We build our own outrunner motors from bought stators and magnet rings. This part holds the stator and both bearings and bolts to the motor mount. Heights are from the mount's top face.

The mount is 42 mm wide and ends in a half round about the motor's axis. It has a 20.05 mm pilot bore, four M4 clearance holes on a 30 mm circle with screws from below, and a hole for the phase leads 19.5 mm from the axis, midway between two screws. A rubber sleeve round these leads, 11 mm outside, rises from the face to 8 mm. The stator has a 22 mm bore and sits from 15.5 to 27.5 mm. Its coils reach 3 mm lower. The turning magnet ring, 67 mm outside, starts at 9.5 mm.

The shaft runs in two 8 x 16 x 5 mm bearings. A shim on it bears on the upper one at 35.5 mm; another lies just under the lower one, 1.5 mm below the face. Loads: 120 N upward, 1.6 N m. Cooling air must get in from below. Make 800 a year.

Stator, bearings and pilot must share one axis, so I turn them on one piece of 6061-T6, which also leads heat from the stator into the mount.

A 22 mm tube carries the stator, bonded against a 25 mm shoulder at 15.5 mm. The bearings sit at the two ends, 32 mm apart between centres, which is as wide as the shims allow. Their seats are 0.01 mm under size. Between them the bore narrows to 13.5 mm and leaves a shoulder for each outer ring. The wall round the upper bearing is 3 mm.

The flange is 62 mm across and 6.5 mm thick, all of it usable as M4 thread. It stops 3 mm below the magnet ring. Four 12 mm holes lie between the screws, 19.5 mm from the axis. One passes the phase leads; the other three reach 4.5 mm beyond the mount's edge and let air in. A 20 mm pilot, 1.5 mm high, centres the part on the mount.

CAD program (FreeCAD, mm):

```python
"""Motor base. z = 0 is the middle of the mount's height, 15.5 mm below its top face."""

import math
import FreeCAD as App
import Part
from FreeCAD import Vector

Z = Vector(0, 0, 1)


def sin(angle):
    return math.sin(math.radians(angle))


def cos(angle):
    return math.cos(math.radians(angle))


def polar(r, angle):
    return r * cos(angle), r * sin(angle)


LEAD = 0.5
BEARING_FIT = 0.01
MOUNT_H = 31
MOUNT_TOP = MOUNT_H / 2
PHASE_X = -19.5
BASE_D = 62
BASE_TOP = 22
BASE_CHAMFER = 5
PILOT_D = 20
PILOT_H = 1.5
MOTOR_PCD, BASE_VENT_D = 30, 12  # four M4 on 30
BEARING_D = 16
BEARING_W = 5
BEARING_CLEAR = 13.5
BASE_FOOT, BASE_END, STATOR_SEAT, STATOR_SHOULDER = MOUNT_TOP - PILOT_H, 51, 22, 25
STATOR_Z = 31
MOTOR_SCREWS = [polar(MOTOR_PCD / 2, turn) for turn in range(45, 360, 90)]


def drilled(d, depth, mouth, way=Z):
    """The tool for a hole; way points out of the hole's mouth."""
    return Part.makeCylinder(d / 2, depth, mouth, -way)


def bored(d, depth, mouth, way=Z):
    lead = Part.makeCone(d / 2 + LEAD, d / 2 - LEAD, 2 * LEAD, mouth, -way)
    return drilled(d, depth, mouth, way).fuse(lead)


def turned(*points):
    """A round piece, from the (radius, z) points of half its section."""
    corners = [Vector(r, 0, z) for r, z in points]
    half = Part.Face(Part.makePolygon(corners + corners[:1]))
    return half.revolve(Vector(0, 0, 0), Z, 360)


def base_section():
    seat, r = STATOR_SEAT / 2, BASE_D / 2
    return [(PILOT_D / 2 - LEAD, BASE_FOOT), (PILOT_D / 2, BASE_FOOT + LEAD), (PILOT_D / 2, MOUNT_TOP), (r - BASE_CHAMFER, MOUNT_TOP), (r, MOUNT_TOP + BASE_CHAMFER), (r, BASE_TOP),
            (STATOR_SHOULDER / 2, BASE_TOP), (STATOR_SHOULDER / 2, STATOR_Z), (seat, STATOR_Z), (seat, BASE_END - LEAD), (seat - LEAD, BASE_END)]


base = turned((0, BASE_FOOT), *base_section(), (0, BASE_END))
base = base.cut(drilled(BEARING_CLEAR, BASE_END, Vector(0, 0, BASE_END)))
for mouth, way in ((Vector(0, 0, BASE_END), Z), (Vector(0, 0, BASE_FOOT), -Z)):
    base = base.cut(bored(BEARING_D - BEARING_FIT, BEARING_W, mouth, way))
for x, y in MOTOR_SCREWS:
    base = base.cut(drilled(4, BASE_TOP, Vector(x, y, BASE_TOP)))
for turn in range(0, 360, 90):
    x, y = polar(-PHASE_X, turn)
    base = base.cut(drilled(BASE_VENT_D, BASE_TOP, Vector(x, y, BASE_TOP)))

result = base.removeSplitter()
Part.show(result)
```
